- Closes the top of a cast barrel in a robot's shoulder, over the first joint's electronics.
- Datum: barrel axis, z = 0 at the level part of the rim; x points at a second barrel, which grows out of the first.
- Barrel: 87 mm outside, bored to 81 mm. The rim stays as cast.
- The rim is level for all x below -2. It then rises, to z = 8 at x = 20 and z = 33 at x = 43. These heights are at y = 0: the foundry's draft lowers the rim to both sides, by about 1 mm at the flanks.
- A groove in the bore, 3 mm wide and 0.9 mm deep, starts at z = -10. The bore ends in a step at z = -14.
- Cables and a hose, up to 3 mm thick, loop over from joint to joint and reach z = 3.
- Gel and wet wipes must not get in. It is opened only for repair.
- 300 a year; visible, dark, unpainted.

The rim is rough and rises on one side, so a moulded lid cannot seal on it directly. I leave a gap all round for a bead of silicone and let the cap stand on its fingers, whose tips rest on the machined step. Its height then does not depend on the casting. The gap is 0.9 mm high at y = 0 and about 2 mm at the flanks, where the rim falls away, so the bead is laid 3 mm high.

PC-ABS, 2.2 mm thick and moulded in colour, needs no paint. The dome is 84 mm across, which keeps it 1.5 mm inside the barrel. Its crown lies 20 mm above the level rim, well clear of the cable loops, and slopes up by 10° toward the second barrel.

There the rim climbs higher than the dome, so a tongue, 1.7 mm thick, leaves the dome at 50° and follows the rim up. Without it the seal would have a hole on that side.

Four snap fingers, 9 mm wide, catch in the groove. They all stand on the free half, where the rim is level. Side cores form their barbs.

The model, in CadQuery:

```python
"""Cap J1. Here z = 0 lies 2 mm above the level part of the rim, so the brief's z is 2 mm more."""

import math
import cadquery as cq

DRAFT = 1
LEAN = math.tan(math.radians(DRAFT + 0.1))
BARREL_D, RIM, CROWN = 87, -2, 18
CAP_WALL, CAP_MARGIN, CAP_SLOPE, CAP_GAP, CAP_SEAT_WALL = 2.2, 1.5, 10, 0.9, 3  # a cap stands on its fingers; a bead of sealant closes the gap to the rim, which stays as cast
TONGUE_REACH, TONGUE_LEAN = 15, 50  # where the rim rises above a cap's dome: how far in from the barrel its tongue starts, and the slope that it lies at
CAP_FINGERS = (102, 134, 226, 258)
FINGER_W = 9
FINGER_T = 1.2
FINGER_LENGTH = 10
BARB = 0.5
RAMP = 0.5
GROOVE_W = 3


def steps(first, last, count):
    return [first + (last - first) * k / count for k in range(count + 1)]


def closed_curve(points):
    return cq.Wire.assembleEdges([cq.Edge.makeSpline(points, periodic=True, parameters=list(range(len(points) + 1)))])


def round_angles(count, start=0.0):
    return [start + 2 * math.pi * k / count for k in range(count)]


def over_rim(lift=0):
    """All that lies beyond a barrel's rim, which rises toward the other barrel."""
    r, rim = BARREL_D / 2, RIM + lift
    top = CROWN + 0.3 * r + lift
    return (
        cq.Workplane("XZ")
        .moveTo(-r - 10, rim)
        .lineTo(-0.05 * r, rim)
        .threePointArc((0.45 * r, rim + 0.24 * (top - rim)), (r, top))
        .lineTo(r + 25, top + 28)
        .lineTo(r + 25, 90)
        .lineTo(-r - 10, 90)
        .close()
        .extrude(BARREL_D, both=True)
    )


def dome(wall=0):
    """A cap's outside: its edge is rounded on the free side and runs out toward the other barrel."""
    r, edge, top = BARREL_D / 2 - CAP_MARGIN - wall, 0.14 * BARREL_D - wall, CROWN - wall
    slope = math.tan(math.radians(CAP_SLOPE))

    def loop(shrink, z):
        points = []
        for a in round_angles(24, math.pi):
            x, y = 0.3 * shrink + (r - 0.7 * shrink) * math.cos(a), (r - 0.7 * shrink) * math.sin(a)
            points.append(cq.Vector(x, y, z + slope * x))
        return closed_curve(points)

    rim = [loop(edge * (1 - math.cos(a)), top - edge * (1 - math.sin(a))) for a in steps(0, 1.5, 6)]
    skirt = cq.Solid.makeLoft([loop(-0.8, top - edge - 30 - wall), rim[0]])
    return cq.Workplane(obj=cq.Solid.makeLoft(rim)).union(cq.Workplane(obj=skirt))


def finger_span(catch):
    """The wedge between the two drafted sides of a finger."""
    half, low = FINGER_W / 2, catch - GROOVE_W - 1
    return (
        cq.Workplane("YZ")
        .polyline([(-half, low), (half, low), (half + 80 * LEAN, low + 80), (-half - 80 * LEAN, low + 80)])
        .close()
        .extrude(200)
    )


def fingers(bore, catch, top, angles, floor):
    """Snap fingers that hang from top and catch under the level catch, on a ramp that lets go; their tips stand on a floor."""
    r, tip, lean = bore / 2 - 0.15, floor + 0.05, (top - catch) * LEAN
    barb = [
        (r - FINGER_T - lean, top),
        (r, top),
        (r, catch),
        (r + 0.15 + BARB, catch - RAMP),
        (r + 0.15 + BARB, catch - RAMP - 0.3),
        (r - 0.2, tip),
        (r - FINGER_T, tip),
    ]
    finger = (
        cq.Workplane("XZ")
        .polyline(barb)
        .close()
        .revolve(40, (0, 0, 0), (0, 1, 0))
        .rotate((0, 0, 0), (0, 0, 1), -20)
        .intersect(finger_span(catch))
    )
    return cq.Workplane(obj=cq.Compound.makeCompound([finger.rotate((0, 0, 0), (0, 0, 1), a).val() for a in angles]))


def cap_tongue():
    """It follows the rim up toward the other barrel, so that the cap lies on its sealant all round."""
    r, x = BARREL_D / 2 - CAP_MARGIN, BARREL_D / 2 - TONGUE_REACH
    y = math.sqrt(r**2 - x**2)
    over = (
        cq.Workplane("XY", origin=(0, 0, RIM))
        .moveTo(x, -y)
        .threePointArc((r, 0), (x, y))
        .close()
        .extrude(BARREL_D / 2 - RIM)
        .intersect(over_rim())
    )
    underside = over.faces("<Z").val()
    lean = math.radians(TONGUE_LEAN)
    direction = cq.Vector(-CAP_WALL * math.sin(lean), 0, CAP_WALL * math.cos(lean))
    return cq.Workplane(obj=cq.Solid.extrudeLinear(underside, direction))


catch = RIM - FINGER_LENGTH
floor = catch - GROOVE_W - 1

snaps = fingers(BARREL_D - 2 * CAP_SEAT_WALL, catch, CROWN + 5, CAP_FINGERS, floor)
below_rim = cq.Workplane("XY", origin=(0, 0, RIM + CAP_GAP)).circle(BARREL_D).extrude(-30)

result = (
    dome()
    .union(cap_tongue())
    .cut(dome(CAP_WALL).cut(snaps))
    .intersect(over_rim(lift=CAP_GAP))
    .union(snaps.intersect(below_rim))
)
```
